A balance carries a loose steel roller for checking itself. While the roller is parked, something must press it down into its cradle; once it is lowered for a check, nothing may touch it. Origin: midway between two fixing posts, on their top faces; mm.

- Posts: at y ±30, 7 mm hexagons, each with an M4 thread.
- Roller: 25 across, along y, its axis 46 in front of the posts' line. Its plain middle part reaches y ±14.7.
- Roller's top: 0.7 above the posts when parked, 1.3 below them when lowered.
- Force on the parked roller: 2 to 10 N, for transport, yet within what a small motor can lift.
- A fixed guard hangs 3 above the posts' level, over the roller.
- It must not rust or take a set.
- Needed: 2,000 a year.

The roller's own travel can switch the force on and off. A flat leaf at post height is bent up 0.7 mm by the parked roller and stands 1.3 mm clear of the lowered one, so it needs no mechanism and no bend.

I cut it by laser from hard 301 strip, 0.8 mm thick. A cross strip 14 mm wide is screwed to both posts. From it a tongue 24 mm wide reaches 5 mm past the roller's axis and stays on the plain middle part.

The tongue is free over 39 mm, which gives 9.8 N/mm in bending and at most 7 N at 0.7 mm. The cross strip twists and lowers that, so the real force is to be measured. The stress stays near 100 MPa, far below what hard strip bears. Over the parked roller the leaf's top is 1.5 mm above the posts, leaving 1.5 mm to the guard.

The model, in FreeCAD:

```python
"""Keeper. A leaf that holds the parked roller (WEIGHT) down in its cradle.

The brief's origin, midway between the posts (SPACERS), lies at x = 80 here; the roller's axis is at x = 34.
z = 0 is the posts' top faces.
"""

import FreeCAD as App
import Part
from FreeCAD import Vector

WEIGHT_X = 34
SPACER_X = 80
SPACER_Y = 30
KEEPER_T = 0.8
KEEPER_W = 24
SIDES = (-1, 1)
SPACERS = [(SPACER_X, s * SPACER_Y) for s in SIDES]

bar_l = 2 * SPACER_Y + 14
tongue_l = SPACER_X - WEIGHT_X + 5

bar = Part.makeBox(14, bar_l, KEEPER_T, Vector(SPACER_X - 7, -bar_l / 2, 0))
tongue = Part.makeBox(tongue_l, KEEPER_W, KEEPER_T, Vector(SPACER_X - tongue_l, -KEEPER_W / 2, 0))
keeper = bar.fuse(tongue).removeSplitter()

upright = [e for e in keeper.Edges if e.BoundBox.ZLength > KEEPER_T / 2]
keeper = keeper.makeFillet(3, upright)

for x, y in SPACERS:
    keeper = keeper.cut(Part.makeCylinder(2.25, KEEPER_T + 2, Vector(x, y, -1)))

result = keeper
Part.show(result)
```
